- Soft lining for the inside of a toy gripper's jaw. It must keep a smooth, empty drink can from slipping and spare its thin wall.
- The jaw's inner face is 14.5 mm high, with three flats of 35.6, 34.6 and 30.8 mm, counted from the jaw's pivot. They turn inward by 61° and 63.5°, with corners 4.3 mm in radius.
- The first 8 mm from the pivot must stay clear for the other jaw. The lining must also end before the plane where the two jaws' tips meet, 2 mm beyond the jaw's end.
- The can is 66 mm across and is pressed with about 14 N at most.
- A child fits it without tools or a glue pot.
- 100,000 a year, for left and right jaws.

A moulded rubber liner would need its own mould and a way to fix it. A strip of self-adhesive foam needs neither: it is die-cut flat, peeled, and laid round the two corners.

It is 2 mm thick, which bends round a 4.3 mm radius and still gives under a can pressed with 14 N. At 12 mm wide it leaves a margin of about 1 mm above and below on the jaw's face, so a child needn't place it exactly.

The strip starts 9 mm from the pivot and ends 3 mm short of the plane where the tips meet, so it isn't pinched when the gripper shuts empty. Along the glued side that makes about 89 mm. Its edges are straight and its ends square to the face, so turned over it fits the opposite jaw, and one die serves both.

The part in FreeCAD (millimetres):

```python
"""Jaw pad."""

import FreeCAD as App
import Part
from FreeCAD import Vector
from math import cos, radians, sin, tan

JAW_T = 6.4
JAW_BEND = 7.5
JAW_SHUT = 25
FACETS = ((37.5, -4), (38.5, -65), (36, -128.5))  # length and heading
PAD_T = 2
PAD_W = 12
PAD_START = 9
PAD_SHORT = 3


def outline(*corners):
    """A polygon through (x, y), or (x, y, radius) where the corner is round."""
    points = [Vector(corner[0], corner[1], 0) for corner in corners]
    edges, last = [], points[-1]
    for k, corner in enumerate(corners):
        point = points[k]
        if len(corner) > 2:
            radius = corner[2]
            back = (points[k - 1] - point).normalize()
            ahead = (points[(k + 1) % len(points)] - point).normalize()
            half = back.getAngle(ahead) / 2
            start = point + back * (radius / tan(half))
            end = point + ahead * (radius / tan(half))
            middle = point + (back + ahead).normalize() * (radius / sin(half) - radius)
            edges.append(Part.LineSegment(last, start).toShape())
            edges.append(Part.Arc(start, middle, end).toShape())
            last = end
        else:
            edges.append(Part.LineSegment(last, point).toShape())
            last = point
    return Part.Face(Part.Wire(edges))


def heading(angle, length=1):
    return Vector(cos(radians(angle)), sin(radians(angle)), 0) * length


def jaw_line(out, start=0, short=0):
    """The right jaw's corners, out beyond its middle line, from start to short of the plane where the tips meet."""
    (_, first), (_, last) = FACETS[0], FACETS[-1]
    corner, points = Vector(), [heading(first, start) + heading(first + 90, out)]
    for (length, a), (_, b) in zip(FACETS, FACETS[1:]):
        corner = corner + heading(a, length)
        points.append(corner + heading((a + b) / 2 + 90, out / cos(radians(a - b) / 2)))
    across = heading(JAW_SHUT)
    return [*points, points[-1] + heading(last, (short - points[-1].dot(across)) / heading(last).dot(across))]


def make_jaw_pad():
    """The strip that lines a jaw; turned over, it fits the other."""
    lining = jaw_line(-JAW_T / 2 - PAD_T, PAD_START, PAD_SHORT)
    backing = jaw_line(-JAW_T / 2, PAD_START)[:3] + [lining[3] + heading(FACETS[2][1] + 90, PAD_T)]
    sides = [[(p.x, p.y, r)[: 3 if k in (1, 2) else 2] for k, p in enumerate(line)] for line, r in ((lining, JAW_BEND - JAW_T / 2 - PAD_T), (backing, JAW_BEND - JAW_T / 2))]
    profile = outline(*sides[0], *reversed(sides[1]))
    return profile.translated(Vector(0, 0, -PAD_W / 2)).extrude(Vector(0, 0, PAD_W))


result = make_jaw_pad()
Part.show(result)
```
